Design the rear shell of the screen head on a hospital delivery robot. The datum is the middle of the screen's face: x down the face, y across, depth straight behind it, in mm.

The front shell ends at depth 62 in an oval, 288 wide, reaching 101 towards the chin and 123 towards the crown. Inside it are four bosses for 2.9 mm screws from behind. Two end at depth 44, at x −102, y ±62, and two at depth 18, at x 80, y ±62.

The head is carried by a flat bracket at depth 100, with 3.9 mm screws at x 16 and 46, y ±40. Its upper edge is near x −4. A panel connector with an M18 thread sits at x 31, y 0.

People press on the screen, with up to 100 N at its upper edge, x −80. It is wiped daily. 600 a year.

The shell is a shallow dome, 38 mm deep, that closes from the oval to a flat back 188 mm wide for the bracket. I mould it in PC-ABS, tougher than plain ABS, with a 2.5 mm wall. Everything on it points along the depth, so the mould needs no slides.

The front shell's bosses end 18 and 44 mm ahead of the joint. Four hollow posts reach forward to them, and each has a 7 mm well for the screwdriver and a 2.5 mm floor under the screw's head. Short 2.9 mm screws then do for all four. The two upper wells open in the back above the robot's roof, 8.5 mm wide and about 42 mm deep, where no cloth reaches in. Left open they gather dirt, so once the screws are in, I close each with a plug of soft silicone, 9 mm across and 15 mm long, squeezed into its mouth and trimmed to the dome. The well narrows inward, so the plug can't slip down it. To open the head, the plugs are drawn with a hook, and new ones go in afterwards.

A press of 100 N at the screen's upper edge tips the head about the bracket's edge: 100 × 76 = 7.6 N m. The lower screws, 50 mm away, share 152 N, about 76 N each. They cut their threads in 8 mm bosses that stand inside the flat back. Between the bosses an 18.2 mm hole takes the connector, so the head plugs in from outside while it stays closed.

CAD program (build123d, mm):

```python
"""Head back. The origin is the middle of the screen's face; Z points out of the face, so depths are negative."""

import functools
import math
from build123d import *

DRAFT = 0.6  # degrees, on the holes for the 3.9 mm screws; posts, wells and bosses have 1
THIN_WALL = 2.5
HEAD_FULL = 2.8
RIM_ROWS = [(0, 129, 84, 84), (8, 134, 91, 92), (22, 140, 97, 105), (42, 143, 100, 117), (62, 144, 101, 123)]  # depth, half width, to the chin, to the crown
DOME_ROWS = [(62, 144, 101, 123), (74, 140, 98, 120), (86, 129, 89, 111), (95, 112, 77, 96), (100, 94, 64, 80)]
HEAD_SCREWS = [(x, s * 62, -depth) for x, depth in ((-102, 44), (80, 18)) for s in (-1, 1)]
NECK_SCREWS = [(x, s * 40) for x in (16, 46) for s in (-1, 1)]
NECK_PASS = 31
NECK_HOLE = 18.2
HEAD_SPLIT, HEAD_DEPTH = RIM_ROWS[-1][0], DOME_ROWS[-1][0]
PILOT = {2.9: 2.3, 3.9: 3.1}  # holes for screws in plastics


def block(x0, x1, y0, y1, z0, z1):
    return Solid.make_box(x1 - x0, y1 - y0, z1 - z0, Plane((x0, y0, z0)))


def peg(at, way, d, length, draft=0):
    """A boss or core pin, d across where it starts; it grows by the draft."""
    plane = Plane(at, z_dir=way)
    return Solid.make_cone(d / 2, d / 2 + length * math.tan(math.radians(draft)), length, plane) if draft else Solid.make_cylinder(d / 2, length, plane)


def core_pin(at, way, d, length):
    """The hole for a screw that cuts its own thread; it narrows by the draft."""
    return peg(at, way, d, length, -DRAFT)


def head_section(depth, half, chin, crown):
    """An oval, fuller than an ellipse, at a depth behind the face."""
    def full(v):
        return math.copysign(abs(v) ** (2 / HEAD_FULL), v)
    turns = [math.radians(a) for q in (0, 90, 180, 270) for a in (q, q + 9, q + 25, q + 45, q + 65, q + 81)]
    points = [((chin - crown) / 2 + (chin + crown) / 2 * -full(math.cos(t)), -half * full(math.sin(t)), -depth) for t in turns]
    return Wire([Edge.make_spline(points, periodic=True, parameters=list(range(len(points) + 1)))])


def head_loft(rows, grow=0):
    """Through the rows; with grow, so much further out along the surface's normal."""
    moved = []
    for k, row in enumerate(rows):
        a, b = rows[max(k - 1, 0)], rows[min(k + 1, len(rows) - 1)]
        moved.append((row[0], *(row[i] + grow * math.hypot(1, (b[i] - a[i]) / (b[0] - a[0])) for i in (1, 2, 3))))
    return Solid.make_loft([head_section(*row) for row in moved])


@functools.cache
def dome_body():
    return head_loft(DOME_ROWS)


def dome_wells():
    """They reach forward to the rim's bosses"""
    return [peg(seat, (0, 0, -1), 11, HEAD_DEPTH + seat[2], 1) for seat in HEAD_SCREWS]


@functools.cache
def dome_room():
    """The inside of the back, less its screw wells and the bosses for the neck bracket."""
    rows = [(HEAD_SPLIT - 1, *DOME_ROWS[0][1:]), *DOME_ROWS[1:]]
    with BuildPart() as room:
        add(head_loft(rows, -THIN_WALL))
        add([block(-200, 200, -200, 200, -200, THIN_WALL - HEAD_DEPTH), *dome_wells(),
             *(peg((x, y, 13 - HEAD_DEPTH), (0, 0, -1), 8, 13, 1) for x, y in NECK_SCREWS)], mode=Mode.SUBTRACT)
    return room.part


def dome_holes():
    """Soft plugs close the mouths of the two upper wells once the screws are in"""
    wells = [peg((x, y, z - THIN_WALL), (0, 0, -1), 7, HEAD_DEPTH, 1).fuse(peg((x, y, z + 1), (0, 0, -1), 3.2, 5)) for x, y, z in HEAD_SCREWS]
    return [*wells, *(core_pin((x, y, -HEAD_DEPTH - 1), (0, 0, 1), PILOT[3.9], 15) for x, y in NECK_SCREWS), peg((NECK_PASS, 0, -HEAD_DEPTH - 1), (0, 0, 1), NECK_HOLE, 5)]


with BuildPart() as back:
    add(dome_body())
    add([peg(seat, (0, 0, -1), 11, HEAD_SPLIT + seat[2] + 2, 1) for seat in HEAD_SCREWS])
    add(dome_room(), mode=Mode.SUBTRACT)
    add(dome_holes(), mode=Mode.SUBTRACT)

result = back.part
```
